Between a mower's left wheels a foot could reach the spinning blade from the side. This guard prevents that but lets standing grass through. Datum: rear axle x = 0 (rearward positive), centreline y = 0 (left negative), ground z = 0.

- It hangs from a flat plastic floor at z 140, with 4.2 mm screws at x −255, y −124 and x −158, y −123.
- Blade shroud: radius 135 about x −215, y 0; top at z 100, and it moves down.
- Front tyre: sweeps 57 mm radius about x −332, y −165, up to z 108.
- Rear tyre: radius 145 about x 0, z 145, outside y −164. The guard rolls ±12° past it about an axis at z 156.
- Lower edge between z 60 and 75; openings at most 30 mm wide.
- 100 N inward at the lower edge.
- Stones, sun; 3,000 a year.

A guard that is kicked should bend and come back, so it is polypropylene, in an impact grade stabilised against sunlight, which would otherwise make it brittle. It is moulded in one piece with 2.8 mm walls.

The face stands at about y −188, far outside the shroud, and reaches down to z 65. Three arches, about 27 mm wide at 31.5 mm pitch, let grass stand through it; their tops are at z 95. The front end of the foot rises 3.3 mm.

A push of 100 N at the foot turns the guard about its flange: 100 × 75 = 7,500 Nmm. The flange therefore runs inboard to y −100 and bears on the floor there, 23 mm beyond the screws. Each screw then pulls about 160 N. End walls tie face and flange together, and each has a screw close beside it. Their edges slant up toward the flange, clear of the shroud. The end walls stand at x −271.5 and −146, just clear of the two tyres.

The two legs between the arches are too weak to stand alone. Each is about 5.2 mm wide and 2.8 mm thick, and 100 N at its foot bends it with 100 × 18 = 1,800 Nmm. Alone it would see about 265 MPa, and polypropylene yields near 30. Each leg therefore has a wall behind it, shaped like the end walls, from the foot up to the flange. The wall is 2.8 mm thick at the flange and thins to 1.4 mm at the foot, so that the mould can leave. It makes the leg 20 mm deep, and 18 mm above the foot it is 1.7 mm thick. Even if the whole leg were no wider than that, it would see only 1,800 / (1.7 × 20² / 6), or about 16 MPa.

The part in CadQuery (millimetres):

```python
"""Left guard."""

import cadquery as cq

WALL = 2.8
DRAFT, PIN_DRAFT = 1, 0.55
CLEAR = 4.6
FRONT_FLOOR = 140
GUARD_Y, GUARD_FRONT, GUARD_REAR, GUARD_FOOT, GUARD_TOE = 188, -271.5, -146, 65, 3.5
GUARD_PLAN = [(GUARD_FRONT, 3 - GUARD_Y), (GUARD_REAR, -2 - GUARD_Y), (GUARD_REAR, -90), (GUARD_FRONT + 4, -90)]
ARCHES, ARCH_X, ARCH_PITCH, ARCH_WIDTH, ARCH_TOP = 3, -242, 31.5, 26, 95
GUARD_SCREWS, GUARD_FLANGE = [(-255, 124), (-158, 123)], 100  # a screw beside each end wall, and the flange's inner edge


def guard_trim():
    """Three arches in the face, its rising toe, and the slant on which the walls behind it climb to the flange."""
    slant = (
        cq.Workplane("YZ", origin=(-300, 0, 0))
        .polyline([(-GUARD_Y + 20, 60), (-GUARD_Y + 24, 112), (-GUARD_FLANGE, FRONT_FLOOR - 8),
                   (-GUARD_FLANGE, 150), (-80, 150), (-80, 60)])
        .close()
        .extrude(180)
        .edges(cq.selectors.NearestToPointSelector((-210, -GUARD_Y + 24, 112)))
        .fillet(10)
    )
    toe = (
        cq.Workplane("XZ", origin=(0, -160, 0))
        .polyline([(GUARD_FRONT - 5, 60), (GUARD_FRONT - 5, GUARD_FOOT + GUARD_TOE),
                   (ARCH_X + 2 * ARCH_PITCH, GUARD_FOOT), (ARCH_X + 2 * ARCH_PITCH, 60)])
        .close()
        .extrude(40)
    )
    half = ARCH_WIDTH / 2
    arch = (
        cq.Workplane("XZ", origin=(0, 12 - GUARD_Y, 0))
        .polyline([(-half - 0.7, 60), (half + 0.7, 60), (half, ARCH_TOP), (-half, ARCH_TOP)])
        .close()
        .extrude(24)
        .edges("|Y").edges(">Z")
        .fillet(half - 0.2)
    )
    return [slant, toe] + [arch.translate((ARCH_X + k * ARCH_PITCH, 0, 0)) for k in range(ARCHES)]


top = FRONT_FLOOR
plan = (
    cq.Sketch()
    .polygon(GUARD_PLAN + GUARD_PLAN[:1])
    .vertices("<X").fillet(14)
    .reset()
    .vertices("<Y").fillet(9)
    .reset()
)
legs = [ARCH_X + (k + 0.5) * ARCH_PITCH for k in range(ARCHES - 1)]

guard = (
    cq.Workplane("XY", origin=(0, 0, GUARD_FOOT))
    .placeSketch(plan)
    .extrude(top - GUARD_FOOT, taper=DRAFT)
    .faces(">Z").edges()
    .fillet(3.5)
)
lug = (
    cq.Workplane("XY", origin=(GUARD_REAR - 6.75, -GUARD_Y + 2.9, GUARD_FOOT))
    .placeSketch(cq.Sketch().rect(20.5, 12.2).vertices().fillet(6).reset())
    .extrude(4, taper=2)
)
cavity = (
    cq.Workplane("XY")
    .add(plan.wires().val())
    .toPending()
    .offset2D(-WALL)
    .extrude(top - WALL - GUARD_FOOT, taper=DRAFT)
    .faces(">Z").edges()
    .fillet(1)
    .translate((0, 0, GUARD_FOOT))
)
# a wall behind each leg between the arches; it thins toward the foot, so that the mould can leave
wall_start, wall_end = -GUARD_Y - 9, 2 - GUARD_FLANGE
for x in legs:
    leg_wall = (
        cq.Workplane("XY", origin=(x, (wall_start + wall_end) / 2, top))
        .rect(WALL, wall_end - wall_start)
        .extrude(GUARD_FOOT - 1 - top, taper=PIN_DRAFT)
    )
    cavity = cavity.cut(leg_wall)

guard = guard.union(lug).cut(cavity)
for cutter in guard_trim():
    guard = guard.cut(cutter)

result = (
    guard.copyWorkplane(cq.Workplane("XY", origin=(0, 0, top)))
    .pushPoints([(x, -y) for x, y in GUARD_SCREWS])
    .hole(CLEAR)
)
```
